- Job: centre a centrifuge rotor on its spindle, carry its weight and pass on 8 N m, at 25,000 rpm.
- Datum: a downward-facing shoulder in the rotor's 7075-T6 hub. Below it is a socket, 32.00 mm across and 4.5 long, then a 32.5 mm bore. The socket widens about 0.03 mm at speed, and the hub may bear no more than 50 MPa at rest.
- Spindle nose: 40° included cone, 16.2 mm across at its end, 12.3 mm below datum.
- Two opposite 4 × 10 mm dowel pins lie in the nose's grooves, sloping 15° down outward. Their axes meet the rotor's axis 13 mm below datum; their inner ends are centred at 5.5 mm radius.
- A threaded stem, 7.9 mm across, comes down from above and must find the spindle's tapped end.
- It is autoclaved at 121 °C. 600 a year.

The grip must hold at speed without bending the cone, so the two are kept apart. Only the top rim is gripped: a 28 mm cup, 5 mm deep, thins it to 2 mm, so it flexes to take up the fit and spares the hub. At 32.06 mm it is 0.06 tight, almost twice the socket's growth. The rest hangs in the bore with 0.22 mm a side.

7075-T6 matches the hub. Steel would lose 0.04 mm of fit at 121 °C. The ring is turned, then hard anodised against wear.

The conical seat is 18 mm high and opens from 16 to 29 mm. Above it a funnel narrows from 24 to 12 mm and leads the stem in. The slanted pin holes are 3.98 mm for a press fit, and each begins in a 5 mm flat-bottomed spot, because a drill would wander on the round skin.

The part in CadQuery (millimetres):

```python
"""Drive insert, upright as in the rotor; z = 0 is its lower end, and its top, at z = 30, meets the datum shoulder."""

from math import radians, tan
import cadquery as cq

EDGE = 0.5
SOCKET_R = 16
INSERT_H, INSERT_HOLE, FUNNEL_R = 30, 12, 12  # the funnel leads the stem's tip to the spindle
CUP_R, CUP_H = 14, 5  # only this thin rim is gripped and takes up the fit, so that the hub bears under 50 MPa and the cone stays true
INSERT_PRESS = 0.06  # more than the 0.03 by which the socket grows at top speed
SEAT_R, SEAT_H, SEAT_ANGLE = 8, 18, 20
PIN_D, PIN_L, PIN_PRESS, PIN_SLANT, PIN_R, PIN_Z = 4, 10, 0.02, 15, 5.5, 15.5  # hardened dowel pins ISO 8734
PIN_SPOT_D = 5
INSERT_R = SOCKET_R + INSERT_PRESS / 2
FUNNEL_Z = INSERT_H - CUP_H

body = (
    cq.Workplane("XZ")
    # seat
    .moveTo(INSERT_HOLE / 2, SEAT_H + EDGE)
    .lineTo(INSERT_HOLE / 2 + EDGE, SEAT_H)
    .lineTo(SEAT_R, SEAT_H)
    .lineTo(SEAT_R + SEAT_H * tan(radians(SEAT_ANGLE)), 0)
    # skin
    .lineTo(INSERT_R - 0.3, 0)
    .lineTo(INSERT_R, 0.3)
    .lineTo(INSERT_R, INSERT_H - 0.7)
    .lineTo(INSERT_R - 0.3, INSERT_H)
    # cup and funnel
    .lineTo(CUP_R, INSERT_H)
    .lineTo(CUP_R, FUNNEL_Z + 1)
    .radiusArc((CUP_R - 1, FUNNEL_Z), 1)
    .lineTo(FUNNEL_R, FUNNEL_Z)
    .lineTo(INSERT_HOLE / 2, FUNNEL_Z - FUNNEL_R + INSERT_HOLE / 2)
    .close()
    .revolve(360, (0, 0, 0), (0, 1, 0))
)

pin = (
    cq.Workplane("XY")
    .circle((PIN_D - PIN_PRESS) / 2)
    .extrude(PIN_L)
    .faces(">Z")
    .workplane()
    .circle(PIN_SPOT_D / 2)
    .extrude(PIN_L)
    .rotate((0, 0, 0), (0, 1, 0), 90 + PIN_SLANT)
    .translate((PIN_R, 0, PIN_Z))
)

for turn in (0, 180):
    body = body.cut(pin.rotate((0, 0, 0), (0, 0, 1), turn))

result = body
```
